This part holds a welding torch beside a robot's tool flange, with the torch parallel to the flange's axis. Datum: that axis, and the face of the spacer on the flange; z is toward the torch.

- Spacer: 56 mm across, spigot 25 mm and 3 mm high. Four M6 screws on a 40 mm circle pass through it into the flange, at 45° to z. A 6 mm dowel stands out at z 20.
- Torch saddle: rests at z 116 facing +z, centred 104 mm forward, 44 mm wide at its foot. It has two M6 threads 13 mm each side of the middle, entered from below, and takes two 4 mm pins at 94 mm, −15 mm and 114 mm, +15 mm.
- Load moment up to 12 N m, in any direction.
- The torch must return to its place after a change.
- Light; spatter nearby. 400 a year.

The two mating faces stand at right angles, so the natural form is an L. I mill it in one piece from 6061-T6 plate, because a bolted or welded corner could shift and move the wire's tip.

Both legs are 16 mm thick and 44 mm wide, the saddle's own width. The weakest place is the upper row of flange screws, whose counterbores leave 22 mm of width. Even there 12 N m gives 12,000 / (22 × 16² / 6) = 13 MPa. The thickness is there for stiffness and for the fastenings: the flange screws' heads sink 7 mm and keep 9 mm under them, and the saddle's pins get 8 mm of depth. A 12 mm radius fills the inner corner.

A 25 mm recess and the 6 mm dowel fix the bracket on the spacer, and two pins fix the saddle, so a changed torch comes back to its taught point.

CAD program (CadQuery, mm):

```python
"""Torch bracket. x runs forward along the flange's axis, and the spacer's face, the brief's datum, lies at x = 108."""

import math
import cadquery as cq

LEAD_IN = 0.5
CLEARANCE = {3: 3.4, 4: 4.5, 5: 5.5, 6: 6.6, 8: 9, 10: 11, 12: 13.5, 16: 18}
CENTRE = [(0, 0)]


def reamed(d, depth):
    """The tool for a blind reamed hole, with its mouth at the origin and z out of the face."""
    r, pilot, drill_depth = d / 2, (d - 0.2) / 2, depth + 1.5
    tip = drill_depth + pilot * math.tan(math.radians(20))
    profile = [(0, 0), (r, 0), (r, -depth), (pilot, -depth), (pilot, -drill_depth), (0, -tip)]
    return cq.Workplane("XZ").polyline(profile).close().revolve(360, (0, 0, 0), (0, 1, 0)).val()


TOOL_RECESS = 25
TOOL_DOWEL = 6
TOOL_DOWEL_AT = [(0, 20)]
BRACKET_X, BRACKET_T, BRACKET_Y, BRACKET_Z, BRACKET_END = 108, 16, 22, 116, 236
CLAMP_FROM = 196
CLAMP_LENGTH = 32
BRACKET_OUTLINE = [
    (BRACKET_X, -26),
    (BRACKET_X + BRACKET_T, -26),
    (BRACKET_X + BRACKET_T, BRACKET_Z - BRACKET_T),
    (BRACKET_END, BRACKET_Z - BRACKET_T),
    (BRACKET_END, BRACKET_Z),
    (BRACKET_X, BRACKET_Z),
]
CLAMP_MIDDLE = CLAMP_FROM + CLAMP_LENGTH / 2
SADDLE_SCREWS = [(CLAMP_MIDDLE, -13), (CLAMP_MIDDLE, 13)]
SADDLE_DOWELS = [(CLAMP_MIDDLE + 10 * way, 15 * way) for way in (-1, 1)]

spacer_face = cq.Workplane(cq.Plane(origin=(BRACKET_X, 0, 0), xDir=(0, -1, 0), normal=(-1, 0, 0)))
screw_face = cq.Workplane("YZ", origin=(BRACKET_X + BRACKET_T, 0, 0))
saddle_face = cq.Workplane("XY", origin=(0, 0, BRACKET_Z))

bracket = (
    cq.Workplane("XZ", origin=(0, BRACKET_Y, 0))
    .polyline(BRACKET_OUTLINE)
    .close()
    .extrude(2 * BRACKET_Y)
    .edges("|Y and (<Z or >X)")
    .fillet(2)
    .edges("|Y")
    .filter(lambda e: e.Center().x < BRACKET_X + BRACKET_T + 1 and e.Center().z > BRACKET_Z - BRACKET_T - 1)
    .fillet(12)
)

# spacer pilot
bracket = (
    bracket.copyWorkplane(spacer_face)
    .pushPoints(CENTRE)
    .hole(TOOL_RECESS, 3.5)
    .faces("<X")
    .edges("%CIRCLE")
    .chamfer(LEAD_IN)
)

# dowel
dowel = reamed(TOOL_DOWEL, 8)
bracket = bracket.cut(spacer_face.pushPoints(TOOL_DOWEL_AT).eachpoint(lambda loc: dowel.moved(loc), True))

# flange screws and their heads
bracket = bracket.copyWorkplane(screw_face).polarArray(20, 45, 360, 4).cboreHole(CLEARANCE[6], 11, 7)

# saddle screws
bracket = bracket.copyWorkplane(saddle_face).pushPoints(SADDLE_SCREWS).hole(CLEARANCE[6])

# saddle dowels
saddle_dowel = reamed(4, 8)
bracket = bracket.cut(saddle_face.pushPoints(SADDLE_DOWELS).eachpoint(lambda loc: saddle_dowel.moved(loc), True))

result = bracket
```
